On top of a van's rear axle tube stands a small tower that holds the ball joint of the upper suspension arm. You are designing its legs, two to a tower.

Datum: the tube's axis.

- Tube: 80 mm across, steel.
- Top plate: its underside lies 114 above the datum, and reaches from 86 ahead to 10 behind. The ball's stud comes down through it 60 ahead of the datum, and its nut must be reached with a socket from below.
- The legs' centres are 32 either side of the stud. A cross web between them takes the sideways force.
- Load: the springs sit behind the axle, so the arm pulls the ball forward, 159 above the datum. On a 3 g bump that is 13 kN, 6.5 kN to each leg.

Water, salt and stones. 2,000 a year.

The pull lies in the leg's own plane, so a flat plate set on edge along the van is stiff where it matters. It is laser-cut from 12 mm S355 and welded to tube, web and top plate.

The foot is cut to the tube's 80 mm curve and sits astride its top, 52 mm wide. That is the weakest section: 6.5 kN acts 129 mm above the foot's edges, which gives 838 N m and, on 52 x 12 mm, 155 MPa.

Above it the front edge slopes forward to 80 mm ahead of the axis, so that the leg supports the top plate on both sides of the stud. Under the stud the space stays open: the slope leaves the nut free from below, and 52 mm between the two legs lets a socket in. The inner corner of the slope has R20 to spread the stress.

The model, in FreeCAD:

```python
"""Tower leg."""

import FreeCAD as App
import Part
from FreeCAD import Vector

TYRE_R = 291
HUB_Z = TYRE_R
BALL_DROP = 15  # from an arm's pivot to its ball, against the arm's own z; the rear arm's z points down, so its ball lies above the pivot
STUD_NECK = 25
LUG_T = 20
REAR_ARM_Z = 435
TOWER_AHEAD = 60
AXLE_TUBE_D = 80
Y = Vector(0, 1, 0)
FAR = 5000


def plate(points, radii, t):
    """Feature: a flat plate in the xz plane; radii: one for each corner, 0 where it stays sharp."""
    corners = [Vector(x, -t / 2, z) for x, z in points]
    solid = Part.Face(Part.makePolygon(corners + corners[:1])).extrude(Y * t)
    for (x, z), radius in zip(points, radii):
        if radius:
            edges = [e for e in solid.Edges if e.CenterOfMass.distanceToPoint(Vector(x, 0, z)) < 1e-4]
            solid = solid.makeFillet(radius, edges)
    return solid


def cross_holes(shape, points, d):
    """Feature: holes along y through (x, z)."""
    for x, z in points:
        shape = shape.cut(Part.makeCylinder(d / 2, 2 * FAR, Vector(x, -FAR, z), Y))
    return shape


TOWER_TOP = REAR_ARM_Z + BALL_DROP - STUD_NECK
TOWER_T = 12
TOWER_HALF = 26

top, front = TOWER_TOP - LUG_T - HUB_Z, -TOWER_AHEAD - 20
leg = plate([(TOWER_HALF, 10), (TOWER_HALF, top), (front, top), (front, top - 12), (-TOWER_HALF, 62), (-TOWER_HALF, 10)], (0, 0, 0, 6, 20), TOWER_T)
leg = cross_holes(leg, [(0, 0)], AXLE_TUBE_D)

result = leg
Part.show(result)
```
